In a small wheel drive this gear takes the motor's motion and passes it on, 4:1 slower at each mesh. Heights are from the case's inner face, along the shaft.
- Shaft: a fixed steel pin, 2 mm across. The opposite face of the case is at 10.9 mm.
- Round the pin, the case's inner face has a groove from 3.8 to 7.8 mm across, 0.5 mm deep. It clears the gear's gate marks, 2.7 mm from the axis.
- Driven by a 12-tooth pinion, module 0.5, 20 degrees, profile shift +0.3, at 15 mm centres and heights 0.4 to 4.3 mm.
- Drives a 48-tooth wheel, module 0.5, shift -0.3, at 15 mm centres and heights 3.3 to 5.9 mm.
- That wheel's hub, 4.4 mm across, passes below it from 0.1 to 3.3 mm.
- Speed 1,440 rpm; peak torque 0.04 N m.
- Greased, quiet, closed case.
- 200,000 a year.

The meshes lie at different heights, so wheel and pinion are one piece: 48 teeth from 0.4 to 2.9 mm, then 12 teeth from 2.9 to 6.3 mm. The pinion's shift of +0.3 avoids undercut at 12 teeth. The wheel's -0.3 matches the driving pinion and keeps the centres at 15 mm. Its tips reach 12.35 mm and pass the neighbour's hub with 0.45 mm to spare.

At peak the pinion's teeth carry 0.04 / 0.003 = 13 N. Over 2.6 mm of face, with a form factor of about 0.33, that is some 31 MPa, within what acetal takes briefly. Acetal also runs quietly on steel with little grease, and moulding gives both sets of teeth in one shot.

The bore is 2.15 mm and runs the full 10.6 mm, which steadies the gear on its pin. Collars at both ends leave 0.3 mm of end play in all.

CAD program (CadQuery, mm):

```python
"""First gear. z runs along the shaft; the case's inner face, from which the brief counts heights, lies at z = 111.1."""

import math
import cadquery as cq

DRAFT = 1.0
GAP = 0.2  # between the gear's upper end and the opposite face of the case
PIN_RUN = 2.15
STAGES = ((0.6, 13, 52), (0.5, 12, 48), (0.5, 12, 48))  # module, pinion, wheel, from the axle to the motor
SHIFT, BACKLASH = 0.3, 0.05
CASE_IN = 109.5
CASE_WALL = 1.6
CASE_SEAM = 122
GEAR_PLANES = ((111.5, 114), (114.4, 117), (117.4, 121.6))
GEAR_GATE_R = 2.7


def tan(degrees):
    return math.tan(math.radians(degrees))


def polar(r, angle):
    return r * math.cos(math.radians(angle)), r * math.sin(math.radians(angle))


def gear_outline(z, module, teeth, shift):
    """Involute teeth of 20 degrees, one of them on +x."""
    pitch = module * teeth / 2
    base = pitch * math.cos(math.radians(20))
    root = pitch + module * (shift - 1.25)
    tip = pitch + module * (shift + (0.85 if shift > 0 else 1))

    def involute(r):
        angle = math.acos(min(base / r, 1))
        return math.tan(angle) - angle

    def half(r):
        return math.degrees((module * (math.pi / 2 + 2 * shift * tan(20)) - BACKLASH) / (2 * pitch) + involute(pitch) - involute(r))

    middle = base + 0.4 * (tip - base)
    outline = cq.Workplane("XY", origin=(0, 0, z)).moveTo(*polar(root, -half(base)))
    for k in range(teeth):
        a = 360 * k / teeth
        if k:
            outline = outline.lineTo(*polar(root, a - half(base)))
        outline = (
            outline.lineTo(*polar(base, a - half(base)))
            .threePointArc(polar(middle, a - half(middle)), polar(tip, a - half(tip)))
            .lineTo(*polar(tip, a + half(tip)))
            .threePointArc(polar(middle, a + half(middle)), polar(base, a + half(base)))
            .lineTo(*polar(root, a + half(base)))
        )
    return outline.close()


def pinion(stage, z):
    return gear_outline(z, *STAGES[stage][:2], SHIFT)


def gear_wheel(stage, z):
    return gear_outline(z, STAGES[stage][0], STAGES[stage][2], -SHIFT)


bottom, wheel_top = GEAR_PLANES[0]
pinion_top = GEAR_PLANES[2][0]

wheel = gear_wheel(2, bottom).extrude(wheel_top - bottom)
teeth = pinion(1, wheel_top).extrude(pinion_top - wheel_top)
upper_hub = (
    cq.Workplane("XY", origin=(0, 0, pinion_top))
    .circle(4.2 / 2)
    .extrude(CASE_SEAM - GAP - pinion_top, taper=DRAFT)
)
lower_hub = (
    cq.Workplane("YX", origin=(0, 0, bottom))
    .circle(GEAR_GATE_R + 0.8)
    .extrude(bottom - (CASE_IN + CASE_WALL + 0.1), taper=DRAFT)
)
bore = cq.Workplane("XY", origin=(0, 0, CASE_IN)).circle(PIN_RUN / 2).extrude(CASE_SEAM - CASE_IN)

result = wheel.union(teeth).union(upper_hub).union(lower_hub).cut(bore)
```
